Air leaves a lift-out dust bin through its filter and enters a fixed duct. This part closes the gap between them.

- Duct face: flat, 140 wide and 38 high, with a central opening of 126 x 26.5 mm.
- Filter face opposite: a flat flange, 133 x 34 outside, centred on the same opening.
- Gap between the faces with the bin in place: 2.7 mm.
- The bin drops in from above, so its flange slides down across the seal at every emptying.
- Suction up to 2,000 Pa; fine dust, room temperature.
- The seal stays on the duct when the bin is out.
- 100,000 a year.

The gap varies with two mouldings and a loose bin, so the seal has to be soft and much thicker than the gap. Foam 4 mm thick is squeezed by 1.3, about a third. That leaves travel for tolerances and keeps the bin easy to push home.

The frame is 5 mm wide all round. Its inside matches the duct's opening, 126 x 26.5, so it does not narrow the air path. Its outside, 136 x 36.5, overlaps the filter's flange by more than 3 mm and still stays within the duct's face, where it is glued.

A flat frame needs only a steel-rule die, which is cheap to make and to replace. The corners are rounded by 2 mm, so that they do not catch and peel as the bin slides past.

CAD program (build123d, mm):

```python
"""Filter seal. Flat foam; x runs across the filter."""

from build123d import *

DRAFT = 0.6  # degrees, for moulded faces deeper than SHALLOW; the foam is cut square, without draft
SHALLOW = 3
FILTER_Y = 65
FILTER_Z0 = 31.5
FILTER_Z1 = 62
FILTER_SEAL_T = 4


def rect(x0, x1, y0, y1, radius=0):
    with BuildSketch() as sketch:
        with Locations(((x0 + x1) / 2, (y0 + y1) / 2)):
            RectangleRounded(abs(x1 - x0), abs(y1 - y0), radius) if radius else Rectangle(abs(x1 - x0), abs(y1 - y0))
    return sketch.sketch


def plane_at(axis, level):
    """Sketches lie in (x, y) along z, in (x, z) along y, and in (y, z) along x."""
    return {"z": Plane.XY.offset(level), "y": Plane.XZ.offset(-level), "x": Plane.YZ.offset(level)}[axis]


def prism(outline, start, end, axis="z", draft=None):
    """The outline extruded from start to end; if it is deep, it narrows on the way by the draft."""
    plane, way = plane_at(axis, start), Vector(*[(end - start) * (axis == a) for a in "xyz"])
    draft = DRAFT * (way.length > SHALLOW + 0.01) if draft is None else draft
    solids = []
    for face in outline.faces():
        solid = Solid.extrude(plane * face, way)
        if draft:
            walls = [f for f in solid.faces() if abs(f.normal_at().dot(way.normalized())) < 0.5]
            solid = solid.draft(walls, Plane(plane.origin, z_dir=way), draft)
        solids.append(solid)
    return Part(solids)


def pad(outline, start, end, axis="z", draft=None):
    add(prism(outline, start, end, axis, draft))


def block(outline, start, end, axis="z"):
    pad(outline, start, end, axis, 0)


half = (FILTER_Z1 - FILTER_Z0) / 2
with BuildPart() as seal:
    block(rect(-FILTER_Y - 3, FILTER_Y + 3, -half - 3, half + 3, 2) - rect(2 - FILTER_Y, FILTER_Y - 2, 2 - half, half - 2, 2), 0, FILTER_SEAL_T)

result = seal.part
```
